Round the shoulder of a robot arm, a lit band shows the arm's state and hides the screws that hold the link. It comes in two halves, 200 halves a year, and must come off by hand for service. Heights run from midway between the two links' shells, which end 25 mm apart, toward the link that the band turns with. That link offers a 124.6 mm neck from 0 to 12.5 mm, then its shell, 129 mm across. Axial flutes 3 mm wide and 1.3 mm deep run along the neck, 6° from either end of each half. On the other side a fixed metal rim begins at −9 mm, and fixed LEDs reach out to 123.5 mm across between −8.6 and −4.6 mm. The link turns past them at up to 90°/s. Expect wiping and knocks.

Light has to spread evenly and the halves must spring a little, so they are moulded in tinted, diffusing acrylic. The wall is 2.9 mm at the crown, where the mould parts, with 0.7° of draft both ways.

The ring leaves 0.4 mm to the fixed rim and 0.1 mm to the neck and shell. It stands 0.8 mm proud of the shell, so it can be seen along the arm.

Two barbs drop into the neck's flutes. Each end springs out about 1.5 mm on the way, which strains the acrylic by only some 0.1%, so it can be taken off again and again.

The flutes are open at 0 mm, so with barbs alone the ring could slide 0.4 mm onto the fixed rim and rub there as the link turns. An inner rib therefore holds each half along its axis, from 0.9 to 1.7 mm and in to 123.4 mm across. It needs a groove all round the neck, from 0.8 to 1.8 mm and 123 mm across at its floor, which I ask of the neck's designer before the mould is cut; without it, the halves don't close. In the groove the ring can slide only 0.1 mm toward the rim, so at least 0.3 mm stays free there. The crown lies level with the rib's top, and the barbs start there too, so that the mould parts in one plane and nothing is undercut.

Each half is gated on one end face. A pocket 1.6 × 0.7 mm in the other end takes the neighbour's gate mark, behind a 1.3 mm lip that keeps the seam closed.

CAD program (CadQuery, mm):

```python
"""Light ring half 25. Two halves snap on the link's neck and close the ring."""

import math
import cadquery as cq

SEAT_WALL = 3
shell_d, ring_w, band = 129, 25, 3.5
RING_PROUD, RING_CROWN, RING_PLAY, RING_GAP, RING_DRAFT = 0.8, 0.6, 0.1, 0.4, 0.7
CATCH_TURN, CATCH_D, CATCH_DEPTH = 6, 3, 1.3  # flutes in the link's neck for the light ring's barbs
GATE_POCKET_W, GATE_POCKET_DEPTH = 1.6, 0.7  # in the ungated end of each ring half, behind a lip that keeps the seam shut
RIB_LOW, RIB_TOP, RIB_DEPTH = 0.9, 1.7, 0.7  # inner rib that sits in the neck's groove and keeps the ring off the fixed rim

end = ring_w / 2  # the shells end at +end and -end
seat_d = shell_d - 2 * SEAT_WALL
neck_d = seat_d + 1.6
mount_z = band - end


def polar(radius, degrees):
    return radius * math.cos(math.radians(degrees)), radius * math.sin(math.radians(degrees))


# Inner and outer radius; lower edge, crown (the mould's parting, level with the rib's top) and upper edge.
inner, outer = neck_d / 2 + RING_PLAY, shell_d / 2 + RING_PROUD
low, crown, high = mount_z + RING_GAP, RIB_TOP, end - RING_PLAY

draft = (high - crown) * math.tan(math.radians(RING_DRAFT))
rib, rib_draft = inner - RIB_DEPTH, (crown - RIB_LOW) * math.tan(math.radians(RING_DRAFT))
top_r = outer - RING_CROWN  # here the same radius as at the lower edge
bulge_r = (2 * outer + top_r) / 3

half = (
    cq.Workplane("XZ")
    .polyline([
        (top_r, high), (inner + draft, high), (inner, crown), (rib, crown), (rib + rib_draft, RIB_LOW), (inner, RIB_LOW),
        (inner + draft, low), (top_r, low),
    ])
    .threePointArc((bulge_r, (low + crown) / 2), (outer, crown))
    .threePointArc((bulge_r, (high + crown) / 2), (top_r, high))
    .close()
    .revolve(180, (0, 0, 0), (0, 1, 0))
)

barb_r = CATCH_D / 2 - RING_PLAY
barb = cq.Solid.makeCone(barb_r, barb_r - draft, high - crown)
catch_r = (neck_d + CATCH_D) / 2 - CATCH_DEPTH
barbs = (
    cq.Workplane("XY", origin=(0, 0, crown))
    .pushPoints([polar(catch_r, turn) for turn in (CATCH_TURN, 180 - CATCH_TURN)])
    .eachpoint(lambda loc: barb.moved(loc), True)
)
half = half.union(barbs)

# drafted end faces
ends = (
    cq.Workplane("YZ")
    .polyline([(-1, low), (RING_PLAY / 2 + draft, low), (RING_PLAY / 2, crown), (RING_PLAY / 2 + draft, high), (-1, high)])
    .close()
    .extrude(outer + 1, both=True)
)
half = half.cut(ends)

# pocket for the vestige of the other half's gate
pocket_h = high - crown + 1
pocket_draft = pocket_h * math.tan(math.radians(RING_DRAFT))
for height in (pocket_h, -pocket_h):
    pocket = (
        cq.Workplane("XY", origin=(-inner, 0, crown))
        .rect(2 * GATE_POCKET_W, 2 * GATE_POCKET_DEPTH)
        .workplane(offset=height)
        .rect(2 * (GATE_POCKET_W + pocket_draft), 2 * (GATE_POCKET_DEPTH + pocket_draft))
        .loft(ruled=True)
    )
    half = half.cut(pocket)

result = half
```
